Cables with plugs up to 40 mm across are pulled through a hole in a monitor stand's column. The hole goes through a front shell, a pressed steel web and a rear shell, and the steel's edge would cut the cables. Design a liner; 100,000 a year.

Datum: the hole's axis and the seam between the shells. The web's hole is 51.6 mm, and its back face lies 4 mm behind the seam. At their outer faces the front shell's hole is 50.6 mm and the rear one's 51.2 mm. Both shells are 106 mm wide and bowed across their width. The front one's outer face is 19 mm in front of the seam in the middle and 13 mm at its sides; the rear one's is 9 and 5 mm behind it. Both are 2 mm thick. The liner should end flush with both faces, and it must neither turn nor come out when a cable is tugged. The rear shell is fitted after it, and the front shell last.

The liner is a smooth tube that is seen from both sides, so I mould it in ABS. It is 51 mm outside at the web and 50.2 mm at the front end, which passes all three holes. The bore is 47.4 mm at the back and narrows to 46.8 mm at the front, so a 40 mm plug has room and the core draws out. The wall is 1.7 mm at the front end and 1.9 mm at the web.

A 59 mm flange fills the space between the web and the rear shell. It is 3 mm thick in the middle and 1.8 mm at its sides, because its back follows the shell's bow. Once the shell is screwed on, the flange is shut in, and the bow keeps it from turning. No screw or clip is needed.

Both ends are trimmed to the shells' curves and so lie flush. The outside tapers by 1 degree towards the front, which helps it through the web.

The model, in OpenSCAD:

```openscad
// Cable ring.

$fn = 96;

WALL = 2;  // mouldings
DRAFT = 1;
COLUMN_W = 106;
SEAM_Y = -23;
REAR_SIDE = 5;
REAR_RISE = 4;
FRONT_SIDE = 13;
FRONT_RISE = 6;
RING_D = 51;
SPINE_Y = -27;

web = SEAM_Y - SPINE_Y;
front = FRONT_SIDE + FRONT_RISE;
eps = 0.1;

// A round that is d across at z0 and narrows toward z1.
module post(d, z0, z1, draft = DRAFT) {
    high = abs(z1 - z0);
    translate([0, 0, z0])
        mirror([0, 0, z1 < z0 ? 1 : 0])
            cylinder(h = high, r1 = d / 2, r2 = d / 2 - high * tan(draft));
}

function crown_radius(width, rise) = (width * width / 4 + rise * rise) / (2 * rise);

// All that lies under an arch which stands side high at its edges and rise more in the middle.
module crown(side, rise, inset = 0, width = COLUMN_W) {
    radius = crown_radius(width, rise);
    rotate([90, 0, 0])
        linear_extrude(height = 1000, center = true)
            translate([0, side + rise - radius])
                circle(r = radius - inset, $fn = 1440);
}

intersection() {
    difference() {
        union() {
            // flange between the steel web and the rear shell
            intersection() {
                post(RING_D + 8, web, 10);
                crown(REAR_SIDE, REAR_RISE, WALL);
            }
            post(RING_D, web, 10, 0.6);
            post(RING_D, web, -front - eps, 1);
        }
        post(RING_D - 3.6, 10, -front - 2 * eps, 0.6);
    }
    crown(REAR_SIDE, REAR_RISE);
    rotate([0, 180, 0]) crown(FRONT_SIDE, FRONT_RISE);
}
```
